A robot's bumper hangs on a 3 mm steel carrier that slides level, 4 mm above a steel deck. Four posts on the deck have to bear it from below and guide it. The carrier has straight slots for them: 12.8 mm wide at two posts, where it should have little side play, and 18 mm at the other two. All four posts are to be alike.

An M5 screw passes down through each post into the deck, under a retaining disc 25 mm across that must not pinch the carrier. Carrier and bumper weigh under 2 kg and slide up to 15 mm. A glancing blow may press one post sideways with 364 N. There is no lubrication, and dust gets in. 1,200 posts are needed a year.

Dry sliding against steel in dust points to acetal. The post is a plain turned piece: rod of 25 mm diameter is drilled, stepped and parted, and the outside of the base needs no cut.

The base is 4 mm high, the carrier's height above the deck, and its shoulder is the sliding face. Above it stands a 12 mm spigot, which leaves 0.4 mm on each side in the narrow slots and 3 mm in the wide ones. The spigot is 3.4 mm high. The disc therefore clamps on the post and leaves the 3 mm carrier 0.4 mm of freedom, as long as the screw does not crush the post. At a full 5.5 N m an M5 screw pulls with about 5.5/(0.2 × 0.005) = 5,500 N, which is 70 MPa on the spigot's 78 mm² end, and acetal yields at some 65 MPa. Tighten it to only 1 N m, beyond the drag of any thread lock: that gives 13 MPa.

A sideways 364 N presses one round spigot against the straight side of its slot, where it touches along a line only 3 mm long. The acetal yields there until a flat carries the load: at 65 MPa this is 364/(3 × 65) = 1.9 mm wide and 1.9²/(4 × 12) = 0.08 mm deep. A hard blow thus marks the spigot, but adds little to the 0.4 mm of side play. The bore is 5.5 mm for the M5 screw.

The model, in OpenSCAD:

```openscad
// Guide post. The carrier slides on its shoulder, z = 0.

$fn = 96;

CARRIER_Z = 104;
GUIDE_PLAY = 0.4;
GUIDE_D = 12;
GUIDE_BASE_D = 25;
CASTER_H = 95;
THICK = 3;
CASTER_DECK_T = 5;
CASTER_DECK_TOP = CASTER_H + CASTER_DECK_T;
CLEAR_5 = 5.5;

bore = CLEAR_5 / 2;
base = GUIDE_BASE_D / 2;
spigot = GUIDE_D / 2;
low = CASTER_DECK_TOP - CARRIER_Z;
high = THICK + GUIDE_PLAY;

rotate_extrude()
    polygon([
        [bore, low],
        [base, low],
        [base, 0],
        [spigot, 0],
        [spigot, high - 0.3],
        [spigot - 0.3, high],
        [bore, high]
    ]);
```
